This rotating part carries one wheel of a field robot and takes its drive from a reducer; 48 are needed a year. Measured inward from the wheel's mounting face, it meets two 40 × 68 × 19 taper roller bearings whose outermost faces lie at 25 and 109 mm, a seal for a 50 mm shaft at 15 to 23 mm, a self-locking M40 × 1.5 ring nut 9 mm thick behind the inner bearing, and the reducer's 32 mm bore at 130 to 185 mm, with a 10 × 8 × 50 key. The wheel has a 60 mm pilot and four M12 × 1.5 bolts on a 100 mm circle; it brings 2.1 kN of weight at 25 mm, 1.7 kN sideways at a radius of 275 mm, and 400 Nm at peak, in wet soil.

Everything turns about one axis, so I make flange, axle and drive stub as one turned piece, 198 mm long. There is then no joint between flange and stub to work loose.

The side force bends the axle with 1.7 × 275 = 468 Nm at the outer bearing. A 40 mm section sees 74 MPa. On the 32 mm stub, 400 Nm presses the key against its seat with 25 kN over 5 × 40 mm, or 125 MPa. Both suit 42CrMo4.

The outer bearing's seat is 40.02 mm, a press fit against the shoulder. The inner one is 39.98 mm, so that its ring can slide as the nut sets the bearings. Both seats and the 50 mm seal land are ground together to run true.

The flange is 124 mm across and 12 mm thick, which gives each wheel bolt a full diameter of thread. A 14 mm long pilot centres the wheel.

CAD program (OpenSCAD, mm):

```openscad
// Hub. The wheel's mounting face is at z = 100, and +z points outward, so a place d inward from that face is at z = 100 - d.

$fn = 192;
eps = 0.01;

RING_TIGHT = 0.02;
RING_FREE = 0.02;
HUB_KEY = [10, 8, 50, 5];  // width, height, length, depth in the shaft
HUB_NUT = [40, 58, 9];  // thread, outside, width
RELIEF = 2.4;
RIM_FACE = 100;
WHEEL_BOLTS = ring(100, 4, 45);  // 4 x 100 wheel fixing
WHEEL_PILOT = 60;
HUB_BEARING = [40, 68, 19, 14.5];  // 32008: bore, outside, width, cup
HUB_SEAL = [50, 72, 8];  // bore, outside, width
HUB_CONE_W = [-9, 75];
HUB_FLANGE = 124;
HUB_FLANGE_T = 12;
HUB_STUB = 32;
HUB_END_W = -84;
HUB_KEY_W = -56;

HUB_CUP_W = HUB_CONE_W[1] - HUB_BEARING[2];
HUB_THREAD = [HUB_CONE_W[0] - HUB_NUT[2] - 3, HUB_CONE_W[0] - 1];
HUB_FLANGE_W = RIM_FACE - HUB_FLANGE_T;

// The half section: radius, z, chamfer
HUB_SECTION = [
    [0, HUB_END_W, 0],
    [HUB_STUB / 2, HUB_END_W, 1],
    [HUB_STUB / 2, HUB_THREAD[0], 0],
    [HUB_NUT[0] / 2, HUB_THREAD[0], 1.5],
    [HUB_NUT[0] / 2, HUB_THREAD[1], 0],
    [(HUB_NUT[0] - RELIEF) / 2, HUB_THREAD[1], 0],
    [(HUB_NUT[0] - RELIEF) / 2, HUB_THREAD[1] + 3, 0],
    [(HUB_BEARING[0] - RING_FREE) / 2, HUB_THREAD[1] + 3, 0],
    [(HUB_BEARING[0] - RING_FREE) / 2, HUB_CUP_W, 0],
    [(HUB_BEARING[0] + RING_TIGHT) / 2, HUB_CUP_W, 0],
    [(HUB_BEARING[0] + RING_TIGHT) / 2, HUB_CONE_W[1], 0],
    [HUB_SEAL[0] / 2, HUB_CONE_W[1], 1],
    [HUB_SEAL[0] / 2, HUB_FLANGE_W, 0],
    [HUB_FLANGE / 2, HUB_FLANGE_W, 1],
    [HUB_FLANGE / 2, RIM_FACE, 1],
    [WHEEL_PILOT / 2, RIM_FACE, 0],
    [WHEEL_PILOT / 2, RIM_FACE + 14, 1.5],
    [0, RIM_FACE + 14, 0],
];

function ring(circle, count, start = 0) =
    [for (k = [0 : count - 1]) circle / 2 * [cos(start + 360 * k / count), sin(start + 360 * k / count)]];

function xy(p) = [p[0], p[1]];

function toward(a, b, size) = a + (b - a) * size / norm(b - a);

// The half section with its corners chamfered.
function broken(profile) = let (n = len(profile)) [
    for (k = [0 : n - 1])
        let (p = xy(profile[k]), size = profile[k][2])
        each size == 0 ? [p] : [
            toward(p, xy(profile[(k + n - 1) % n]), size),
            toward(p, xy(profile[(k + 1) % n]), size)
        ]
];

module drill(z, spots, d, depth) {
    for (spot = spots)
        translate([spot[0], spot[1], z - depth - eps])
            cylinder(d = d, h = depth + 2 * eps);
}

module key_seat(shaft, key, z) {
    width = key[0];
    length = key[2];
    depth = key[3];
    translate([shaft / 2 - depth, 0, z])
        rotate([90, 0, 90])
            linear_extrude(depth + eps)
                hull()
                    for (side = [-1, 1])
                        translate([0, side * (length - width) / 2])
                            circle(d = width);
}

difference() {
    rotate_extrude()
        polygon(broken(HUB_SECTION));
    drill(RIM_FACE, WHEEL_BOLTS, 12, HUB_FLANGE_T);
    key_seat(HUB_STUB, HUB_KEY, HUB_KEY_W);
}
```
